Design the cross member at mid-height in the frame of a hollow closet door. It ties the two upright stiles together, supports both skins and backs the door's handle.

- Stiles: 291.5 mm apart. Each is bored 8 mm in diameter and 12 mm deep for a 30 mm dowel, at the door's mid-height and mid-thickness.
- Skins: glued on both sides, 22 mm apart inside.
- Handle: one of its M4 screws passes through the door from back to front, 94 mm from the stile on the fold side and 19 mm below mid-height. Tightening it must not crush the door.
- Load: hand pulls of up to 15 N.
- Four doors per closet, two of them with handles; 80,000 pieces a year. One version for all four is wanted.

The screw squeezes the door between the handle and its own head, so there must be solid wood between the skins at that point. A spruce rail, 291.5 x 22 x 60 mm, fills the space from stile to stile and from skin to skin.

The 60 mm height lets one rail do both jobs. The dowels sit at its centre, level with the stiles' holes, and the handle screw passes 11 mm above its lower edge, still with almost 9 mm of wood under the hole.

Each end is bored 8 mm in diameter and 20 mm deep. With the stile's 12 mm, that gives a 30 mm dowel 2 mm to spare, so the joint closes fully.

The 4.5 mm screw hole is drilled in every rail. In a door without a handle it is hidden by the skins, and the works keeps one part instead of two.

The part in CadQuery (millimetres):

```python
"""Middle rail. Every middle rail is bored for a handle.

x runs from the door's fold edge, so the rail starts at x = 60, where the stile ends; z runs up from mid-height.
"""

import cadquery as cq

CLEAR_4 = 4.5
DOWEL_D = 8
DOWEL_LONG = 20
OPEN_W = 1670
LEAF_T = 28
JAMB_GAP = 8
FOLD_GAP = 2
CENTRE_GAP = 4
SKIN_T, STILE_W, CROSS_H = 3, 60, 60  # a dowelled frame and honeycomb between two skins
HANDLE_X = 90
HANDLE_Z = -19
HANDLE_CENTRES = 128
LEAF_W = (OPEN_W - CENTRE_GAP) / 4 - (JAMB_GAP + FOLD_GAP) / 2
CORE_T = LEAF_T - 2 * SKIN_T
CROSS_L = LEAF_W - 2 * STILE_W
CROSS_HANDLE = (HANDLE_X + HANDLE_CENTRES / 2, 0, HANDLE_Z)

rail = (
    cq.Workplane("XY", origin=(LEAF_W / 2, 0, 0))
    .box(CROSS_L, CORE_T, CROSS_H)
    .faces("<X").workplane(origin=(0, 0, 0)).hole(DOWEL_D, DOWEL_LONG)
    .faces(">X").workplane(origin=(0, 0, 0)).hole(DOWEL_D, DOWEL_LONG)
    .faces("<Y").workplane(origin=CROSS_HANDLE).hole(CLEAR_4)
)

result = rail
```
